This plate is the floor of a spraying drone's hub. It ties six arms to four legs. The datum is the hub's centre, with x forward and bearings taken from x.

- Twelve arm clamps stand on it, at radii 67 and 108 mm on bearings 30, 90, 150, 210, 270 and 330 degrees. Each has M3 threads 17 mm either side of its bearing line. The inner six also take an M3 screw from below, on the line.
- Eight posts with M3 threads: (±84.3, ±98) and (±122, ±15).
- Four leg sockets underneath, with M3 threads at x = ±49.5 and ±62.5, y = ±92.8 and ±103.8.
- A circuit board above, on M3 standoffs at radius 56, bearings 60, 120, 240 and 300. Two 8 mm leads reach its underside at (0, ±21).
- Four grommets for 18 mm holes, at radius 84 on those bearings.
- Two modules, up to 30 x 24 mm, sit on it at (±98, 0).
- Surrounding walls: twelve flats, 139 mm out at 0 and 30 degrees, 132 at 60, 125 at 90, mirrored both ways.
- Loads: 95 N lift per arm at radius 700; 400 N up at a leg, which is braced lower down.
- 200 a year, in spray mist.

Nearly everything here is a hole position, so I laser-cut the plate from flat 6061-T6 sheet, then drill and countersink it in a jig. Anodising protects it from the mist.

The clamps and posts take countersunk M3 screws. Their conical heads centre each clamp, so side loads from the arms pass without slip. The countersink is 1.75 mm deep. In 2.5 mm sheet that leaves 0.75 mm of straight hole below it, where 2 mm sheet would leave only 0.25 mm.

The outline follows the twelve walls with 1 mm of clearance and 12 mm corner radii. It measures 276 x 248 mm.

A 102 mm central opening lets the battery leads reach the board. It can't grow much, because only 3.3 mm of metal separates it from the standoff holes. The leg and standoff holes are plain 3.4 mm clearance holes. How the plate bends under the arms needs a load test.

The model, in CadQuery:

```python
"""Bottom plate. z = 0 is its underside, 21.5 mm below the hub's centre."""

import math
import cadquery as cq


def sin(degrees):
    return math.sin(math.radians(degrees))


def cos(degrees):
    return math.cos(math.radians(degrees))


def tan(degrees):
    return math.tan(math.radians(degrees))


def polar(radius, degrees):
    return radius * cos(degrees), radius * sin(degrees)


CLEAR = {3: 3.4, 4: 4.5, 5: 5.5}
SINK_D = 6.7
ARM_Z = 407  # the arms' axes and the seam of the shells
ARM_ANGLES = (30, 90, 150, 210, 270, 330)
HUB_FACES = {0: 142, 30: 142, 60: 135, 90: 128}  # bearing: distance of the wall at the seam, mirrored both ways
SHELL_DRAFT = 4
SHELL_WALL = 1.5
PLATE_T, PLATE_INSET, PLATE_CORNER = 2.5, 4, 12
BOTTOM_OPENING = 102
BAYS, LEAD_WAY_R, LEAD_WAY_D = (60, 120, 240, 300), 84, 18  # between the arms, where plugs come up through the bottom plate
CLAMP_H = 38
CLAMP_SCREW_Y = 17
CLAMP_RADII = (67, 108)
SPACER_D = 13
SPACER_SHIFT = 24
END_SPACER = (122, 15)
POWER_BOARD_HOLE_R = 56
POWER_BOARD_HOLES = [polar(POWER_BOARD_HOLE_R, a) for a in BAYS]
SKID_Y = 224
FOAM_D = 32
LEG_X = 56
LEG_SPLAY = 19
SKID_Z = FOAM_D / 2
SOCKET_SCREWS = [(x, y) for x in (-6.5, 6.5) for y in (-4, 7)]


def turned(degrees, x, y):
    """The point (x, y), turned about the hub's axis."""
    return x * cos(degrees) - y * sin(degrees), x * sin(degrees) + y * cos(degrees)


WALLS = sorted({(turn % 360, r) for a, r in HUB_FACES.items() for turn in (a, -a, 180 - a, 180 + a)})
SPACER_R = HUB_FACES[60] - SHELL_WALL / cos(SHELL_DRAFT) - SPACER_D / 2
SHELL_SPACERS = [turned(a, SPACER_R, side * SPACER_SHIFT) for a, side in ((60, -1), (120, 1), (240, -1), (300, 1))]
SPACERS = SHELL_SPACERS + [(sx * END_SPACER[0], sy * END_SPACER[1]) for sx in (-1, 1) for sy in (-1, 1)]


def hub_corners(inset):
    corners = []
    for (a, p), (b, q) in zip(WALLS, WALLS[1:] + WALLS[:1]):
        p, q = p - inset, q - inset
        corners.append(((p * sin(b) - q * sin(a)) / sin(b - a), (q * cos(a) - p * cos(b)) / sin(b - a)))
    return corners


PLATE_POSTS = [turned(a, r, y) for a in ARM_ANGLES for r in CLAMP_RADII for y in (-CLAMP_SCREW_Y, CLAMP_SCREW_Y)] + SPACERS
SOCKET_Y = SKID_Y - (ARM_Z - CLAMP_H / 2 - PLATE_T - SKID_Z) * tan(LEG_SPLAY)  # where the legs' axes meet the sockets' top faces
SOCKET_POSTS = [(side * (leg_x + x), side * (SOCKET_Y + y))
                for side in (1, -1) for leg_x in (LEG_X, -LEG_X) for x, y in SOCKET_SCREWS]
ARM_KEYS = [polar(CLAMP_RADII[0], a) for a in ARM_ANGLES]  # a screw through each inner clamp sets its tube's roll and depth
LEAD_WAYS = [polar(LEAD_WAY_R, a) for a in BAYS]

plate = (
    cq.Workplane("XY")
    .polyline(hub_corners(PLATE_INSET))
    .close()
    .extrude(PLATE_T)
    .edges("|Z")
    .fillet(PLATE_CORNER)
    .faces(">Z")
    .workplane(origin=(0, 0, 0))
    .hole(BOTTOM_OPENING)
    .pushPoints(LEAD_WAYS)
    .hole(LEAD_WAY_D)
    .pushPoints(SOCKET_POSTS + POWER_BOARD_HOLES)
    .hole(CLEAR[3])
)

# countersunk from the underside; the YX plane looks down and has its x along the plate's y
result = (
    plate.copyWorkplane(cq.Workplane("YX"))
    .pushPoints([(y, x) for x, y in PLATE_POSTS + ARM_KEYS])
    .cskHole(3.2, SINK_D, 90)
)
```
